At the back of a plasma etch module, two upright steel legs stand 610 mm apart between their inner faces, and a rail between them has to carry the rear edge of an equipment shelf and tie the legs together near their tops. The 10 mm shelf has its underside 1,310 mm above the floor and rests on 3 mm shim packs, 30 mm across, at two points 200 mm either side of the middle, where M6 screws come down through it; nothing below the rail can be reached with a nut once the module is built. Shelf and equipment weigh about 25 kg, and if the rail took all of it each point would carry 123 N; the frame is welded and stands indoors, and 30 rails are needed a year.

A plain tube does this: 50 × 50 mm box section in S235, sawn to 610 mm so that it fits between the legs and can be welded to both.

Strength does not set its size. Each 123 N acts 105 mm from a leg, so the bending is 13 N m, and with a modulus of about 7,900 mm³ the stress is 1.6 MPa. The broad section gives long welds at the legs and a flat seat for the 30 mm shims.

The screws can have no nuts, so two M6 threads are tapped straight into the top wall, 400 mm apart. Its 3 mm holds three turns, enough for screws that mainly keep the shelf in place.

The underside has a 4 mm vent, 40 mm from one end. Powder coating follows with the whole frame.

CAD program (build123d, mm):

```python
"""Shelf rail. It runs along z from the middle of one end; its top wall faces +y."""

from build123d import *

UP = (0, 0, 1)
RIGHT = (1, 0, 0)
FRONT = (0, -1, 0)
BACK = (0, 1, 0)
TUBE = 50
TUBE_WALL = 3
TUBE_R = 5
LEG_X = 330
VENT_D = 4
VENT_AT = 40
SHELF_SCREWS = [(-200, 930), (200, 930)]
CUT = Mode.SUBTRACT
BELOW = (Align.CENTER, Align.CENTER, Align.MAX)


def seat(point, way=UP, across=None):
    """A place whose z points along way."""
    way = Vector(way).normalized()
    across = Vector(across or (BACK if abs(way.X) > 0.9 else RIGHT))
    return Location(Plane(origin=point, x_dir=across - way * across.dot(way), z_dir=way))


def seats(points, way=UP, frame=Pos()):
    return [frame * seat(point, way) for point in points]


def slab(w, l, r, z0, z1, frame=Pos(), mode=Mode.ADD):
    with BuildSketch(Plane(frame).offset(z0)) as outline:
        RectangleRounded(w, l, r)
    extrude(outline.sketch, z1 - z0, mode=mode)


def drill(places, d, depth):
    """Holes that go in against each place's z; a tapped hole has its thread's major diameter."""
    with Locations(*places):
        Cylinder(d / 2, depth, align=BELOW, mode=CUT)


def box_section(w, h, length):
    slab(w, h, TUBE_R, 0, length)
    slab(w - 2 * TUBE_WALL, h - 2 * TUBE_WALL, TUBE_R - TUBE_WALL, 0, length, mode=CUT)


def vent(h, z, way=FRONT):
    drill([seat((0, way[1] * h / 2, z), way)], VENT_D, TUBE_WALL)


length = 2 * LEG_X - TUBE
with BuildPart() as p:
    box_section(TUBE, TUBE, length)
    drill(seats([(0, TUBE / 2, length / 2 + x) for x, _ in SHELF_SCREWS], BACK), 6, TUBE_WALL)
    vent(TUBE, VENT_AT)

result = p.part
```
